Above the roof of an arcade game stands a name board, 200 a year, which has to be seen across a crowded hall. The roof is 724 mm long and has a groove 12.2 mm wide, 10 mm deep and 620 mm long between the centres of its round ends; up to 224 mm of height is free above it, as the whole game may stand 1829 mm high, and somebody may pull at the board's top edge with 50 N.

A flat board is enough. I rout it from 12 mm plywood, which fits the groove with 0.2 mm for glue, and paint it red.

It is 620 mm long, so its square lower corners stop where the groove's round ends begin. The ends rise 120 mm above the roof, and between them an arc climbs to 224 mm, which gives the lettering its height in the middle. The shoulders and the feet of the arc are rounded to 12 mm, since hands and cleaning cloths pass over them.

A 50 N pull at the top gives 11.2 N m at the roof. Over 620 mm of 12 mm board that is 0.75 MPa, so the glued groove needs no bracket behind it.

The model, in OpenSCAD:

```openscad
// Sign, drawn lying flat: y is the height from its lower edge, which sits 10 mm below the roof's top.

$fn = 96;

RING = 1100;  // the ring floor above the ground
HEIGHT = 1829;
CASE_TOP = 480;
ROOF_T = 25;
SIGN_W = 620;
SIGN_T = 12;
SIGN_SHOULDER = 130;
SIGN_FOOT = 10;
ROOF_TOP = CASE_TOP + ROOF_T;

top = HEIGHT - RING - ROOF_TOP + SIGN_FOOT;
half = SIGN_W / 2;
fillet_r = 12;

// the arched top, from shoulder to shoulder
arc_half = half - 50;
arc_rise = top - SIGN_SHOULDER;
arc_r = (arc_half * arc_half + arc_rise * arc_rise) / (2 * arc_rise);
arc_angle = asin(arc_half / arc_r);
arc_steps = 96;

// runs on below the lower edge by `below`
module outline(below) {
    polygon(concat(
        [
            [arc_half, SIGN_SHOULDER],
            [half, SIGN_SHOULDER],
            [half, -below],
            [-half, -below],
            [-half, SIGN_SHOULDER],
            [-arc_half, SIGN_SHOULDER]
        ],
        [
            for (i = [1 : arc_steps - 1])
                let (a = arc_angle * (2 * i / arc_steps - 1))
                [arc_r * sin(a), top - arc_r + arc_r * cos(a)]
        ]
    ));
}

module profile() {
    // the lower corners stay sharp: their rounding is cut off at y = 0
    intersection() {
        offset(r = -fillet_r) offset(delta = fillet_r)      // inner corners
            offset(r = fillet_r) offset(delta = -fillet_r)  // outer corners
                outline(2 * fillet_r);
        translate([-SIGN_W, 0]) square([2 * SIGN_W, 2 * top]);
    }
}

linear_extrude(height = SIGN_T) profile();
```
